In a round pool-floor robot, a flat screen separates the dirt bowl from the pumps above. This frame holds the screen, and the owner lifts it out to rinse it. Datum: the robot's axis and the bowl's seat plane.

- Screen: woven polyester, 180 micron, 0.3 mm thick.
- Seats: a ledge from 149 to 158 mm radius, a collar from 60 to 62 mm, and, level with them, the flat roof of each wheel's pocket, which reaches 32.8 mm from the middle of the wheel boss and closes the bowl there.
- Through the middle: a can of 58.1 mm radius. Its shoulder, out to 61 mm, stops 4.5 mm above the seat and must close on the frame.
- The lid's ribs (at 22.5° and every 45° on, and 24 mm either side of each wheel's middle) and its latch recesses (at 45° and every 90° on) also end 4.5 mm up. Between them 30 mm is free, except at 0 and 180°: there the handle's weights swing as low as 6.4 mm above the seat, from 66 to 108 mm out and up to 21 mm to either side.
- Wheel bosses: 26 mm radius, 133 mm out, at 0, 90, 180 and 270°.
- Water pushes upward with 0.03 bar.
- Wrong way up, it must be noticed.
- 30,000 a year.

Moulding ABS straight onto the mesh closes the edge without glue or a second frame. The mesh lies flush in the flat underside, and the 10 mm rim catches 4 mm of it all round.

The plate is 2.5 mm thick. Ribs 2 mm wide on top bring it to 4.5 mm, where the lid's ribs hold it down. The inner edge is also raised to 4.5 mm, out to 61.2 mm radius, so the can's shoulder closes on it. Upward suction presses the two together.

The outside radius is 155 mm, well onto the ledge. The hole clears the can by 0.7 mm, and notches of 27 mm radius clear the wheel bosses by 1 mm. Four 6 mm spokes support the mesh between the wheels.

Two tabs, 20 mm wide and 14 mm high, stand at 31° and 211°, between the latch recesses and the wheels. They are the grips. Upside down they stand on the ledge, and the lid won't shut.

CAD program (build123d, mm):

```python
"""Filter frame."""

import functools
from build123d import *

QUARTERS = (0, 90, 180, 270)
BODY_R, JOINT_Z = 165, 60
DECK_Z = 55.5
WHEEL_AT = 133
LATCHES = (45, 135, 225, 315)
SHOULDER_R = 61  # the can's shoulder shuts on the filter's inner rim, and the suction presses them together
FILTER_R, FILTER_HOLE_R, FILTER_NOTCH_R, FILTER_RIM, FILTER_T, MESH_T = 155, 58.8, 27, 10, 2.5, 0.3
GRIP_ANGLE, GRIP_W, GRIP_H = 31, 20, 14  # two tabs to lift it by; upside down they stand on the deck, and the lid won't shut
BASE = (Align.CENTER, Align.CENTER, Align.MIN)
CUT = Mode.SUBTRACT


def turned_by(angles):
    return Locations(*[Rot(0, 0, a) for a in angles])


def rounds(places, z0, z1, d0, d1=None, mode=Mode.ADD):
    """Bosses, pins or holes along Z, d0 across at z0 and d1 at z1."""
    with Locations(*[(x, y, z0) for x, y in places]):
        if d1 is None:
            Cylinder(d0 / 2, z1 - z0, align=BASE, mode=mode)
        else:
            Cone(d0 / 2, d1 / 2, z1 - z0, align=BASE, mode=mode)


def frustum(low, high, mode=Mode.ADD):
    """A drafted block between two rectangles (x0, x1, y0, y1, z)."""
    (x0, x1, y0, y1, z0), (u0, u1, v0, v1, z1) = sorted((low, high), key=lambda end: end[-1])
    with Locations(Pos(x0, y1, z0) * Rot(90, 0, 0)):
        Wedge(x1 - x0, z1 - z0, y1 - y0, u0 - x0, y1 - v1, u1 - x0, y1 - v0, align=None, mode=mode)


def notch(centre, r, z):
    """A U-shape round (centre, 0) that is open toward +X."""
    with BuildSketch(Plane.XY.offset(z)) as sketch:
        with BuildLine():
            ThreePointArc((centre, r), (centre - r, 0), (centre, -r))
            Polyline((centre, -r), (BODY_R + 15, -r), (BODY_R + 15, r), (centre, r))
        make_face()
    return sketch.sketch


@functools.cache
def filter_outline(inset):
    with BuildSketch() as sketch:
        Circle(FILTER_R - inset)
        with turned_by(QUARTERS):
            add(notch(WHEEL_AT, FILTER_NOTCH_R + inset, 0), mode=CUT)
        fillet([v for v in sketch.vertices() if abs(Vector(v).length - FILTER_R + inset) < 0.01], 14 - inset)
        Circle(FILTER_HOLE_R + inset, mode=CUT)
    return sketch.sketch


def make_filter_mesh():
    # Woven polyester, 180 micron
    with BuildPart() as part:
        extrude(filter_outline(FILTER_RIM / 2 + 1), MESH_T)
    return part.part


# A notched ring with four spokes, moulded onto the mesh
with BuildPart() as part:
    with BuildSketch():
        add(filter_outline(0))
        add(filter_outline(FILTER_RIM), mode=CUT)
        with PolarLocations((FILTER_R + FILTER_HOLE_R) / 2, 4, LATCHES[0]):
            Rectangle(FILTER_R - FILTER_HOLE_R - 4, 6)
    extrude(amount=FILTER_T)
    with BuildSketch(Plane.XY.offset(FILTER_T)):
        add(filter_outline(3))
        add(filter_outline(5), mode=CUT)
        Circle(FILTER_HOLE_R + FILTER_RIM, mode=CUT)
        Circle(SHOULDER_R + 0.2)
        with PolarLocations((FILTER_R + FILTER_HOLE_R) / 2 - 1, 4, LATCHES[0]):
            Rectangle(FILTER_R - FILTER_HOLE_R - 5, 2)
        Circle(FILTER_HOLE_R, mode=CUT)
    extrude(amount=JOINT_Z - DECK_Z - FILTER_T)
    rounds([(0, 0)], 0, JOINT_Z - DECK_Z, 2 * FILTER_HOLE_R + 0.01, 2 * FILTER_HOLE_R + 0.2, CUT)
    with BuildPart(mode=Mode.PRIVATE) as grip:
        frustum((FILTER_R - 5.6, FILTER_R - 2.9, -GRIP_W / 2, GRIP_W / 2, FILTER_T), (FILTER_R - 5.3, FILTER_R - 3.2, 1 - GRIP_W / 2, GRIP_W / 2 - 1, FILTER_T + GRIP_H))
        fillet(grip.edges().group_by(Axis.Z)[-1].filter_by(Axis.X), 4)
    with PolarLocations(0, 2, GRIP_ANGLE):
        add(grip.part)
    add(make_filter_mesh(), mode=CUT)

result = part.part
```
